Cables and air hoses rise through the middle of a robot's waist gear. Inside the gear a hollow shaft spins at up to 4,850 rpm, and the cables must never touch it.

Everything is measured downward from the gear's upper face, which turns slowly with the shoulder:
- The spinning shaft has a bore of 36 mm. It ends 82 mm down.
- The bundle is 25.6 mm across. It twists by up to 240° each way and slides a little as it does so.
- The shoulder sits on the gear's face. It has a recess there, 64.2 mm across and 3 mm deep.
- Screws of the joint begin at 40 mm radius.
- Below the shaft the bundle bends away, from about 160 mm down.

The robot works in a clean room, so rubbing must shed little dust. 400 pieces a year.

A tube that hangs from the slow side keeps the bundle off the spinning shaft. I choose acetal: it slides well against cable jackets, and sheds no metal dust.

The space between bundle and shaft is 5.2 mm on each side. The tube is 35 mm outside, 0.5 mm clear of the shaft all round, and 30 mm inside, which leaves the bundle 2.2 mm. That gives a wall of 2.5 mm.

A flange of 64 × 3 mm fills the shoulder's recess and is caught between shoulder and gear, so no screws are needed. The tube reaches 97 mm down. That is 15 mm past the end of the shaft, so a bundle that sways can't reach its edge.

The bore has a 1.5 mm chamfer at the top and 0.5 mm at the bottom, to spare the jackets.

It is turned and drilled from bar in two set-ups; 400 a year wouldn't repay a mould.

CAD program (CadQuery, mm):

```python
"""J1 guide tube."""

import cadquery as cq

LEAD_IN = 0.5
J1_GUIDE = (30, 35, 64, 100)
GUIDE_FLANGE_T = 3

bore, outside, flange, length = J1_GUIDE

result = (
    cq.Workplane("XY")
    .circle(flange / 2)
    .extrude(GUIDE_FLANGE_T)
    .faces("<Z")
    .workplane()
    .circle(outside / 2)
    .extrude(length - GUIDE_FLANGE_T)
    .faces("<Z")
    .workplane()
    .hole(bore)
    .faces(">Z")
    .edges(cq.selectors.RadiusNthSelector(0))
    .chamfer(1.5)
    .faces(">Z")
    .edges(cq.selectors.RadiusNthSelector(-1))
    .chamfer(LEAD_IN)
    .faces("<Z")
    .edges(cq.selectors.RadiusNthSelector(0))
    .chamfer(LEAD_IN)
    .faces("<Z")
    .edges(cq.selectors.RadiusNthSelector(-1))
    .chamfer(0.3)
)
```
